- Forms one long side of a gel tray and holds seven combs upright while the gel sets.
- Datum: top of the tray's floor (z = 0), middle of its length (x = 0).
- Floor: 250 mm long and 257 mm wide. The gel between the sides is 245 mm wide.
- Combs: 2.5 mm thick at their ends, which must stand at z = 14 so that the teeth clear the floor by 1 mm. Positions: x = −115 to 95, every 35 mm. They drop in and pull out by hand.
- Lifting lip: 4 mm thick, joins the outer face from z = 17 to 21.
- The tank's lid comes down to z = 23.
- Load: about 7 N upward on the lip as the wet tray breaks free.
- Agarose at 55 °C, then salt buffer.
- 600 a year.

The gel leaves (257 − 245) / 2 = 6 mm for each side, so it is cut from 6 mm cast acrylic. That also gives the combs a firm shoulder to stand on. The strip is 250 mm long and 21 mm high, level with the lip's top and 2 mm below the lid.

Seven notches, 2.7 mm wide and 7 mm deep, bring the combs down to z = 14. The width leaves 0.1 mm on each side of a comb: loose enough to drop in, close enough to keep the rows square.

The blank is routed, then stood on edge and notched from above. The notch floors come out flat with square corners, so a comb's square end sits on the floor and not on a radius. All seven are cut in one clamping, which keeps their depth equal.

The part in OpenSCAD (millimetres):

```openscad
// Tray side, drawn lying flat: y is the height above the tray's floor (z in the brief), and z runs through the sheet's thickness.

$fn = 96;

SHEET = 6;
THIN = 4;
GEL_L = 250;
TRAY_H = 25;
COMBS = 7;
COMB_PITCH = 35;
COMB_FIRST = 10;
NOTCH_W = 2.7;
NOTCH_DEPTH = 7;
COMB_X = [for (i = [0 : COMBS - 1]) COMB_FIRST - GEL_L / 2 + i * COMB_PITCH];

eps = 0.01;

module side() {
    linear_extrude(height = SHEET)
        difference() {
            translate([-GEL_L / 2, 0])
                square([GEL_L, TRAY_H - THIN]);
            for (x = COMB_X)
                translate([x - NOTCH_W / 2, TRAY_H - THIN - NOTCH_DEPTH])
                    square([NOTCH_W, NOTCH_DEPTH + eps]);
        }
}

side();
```
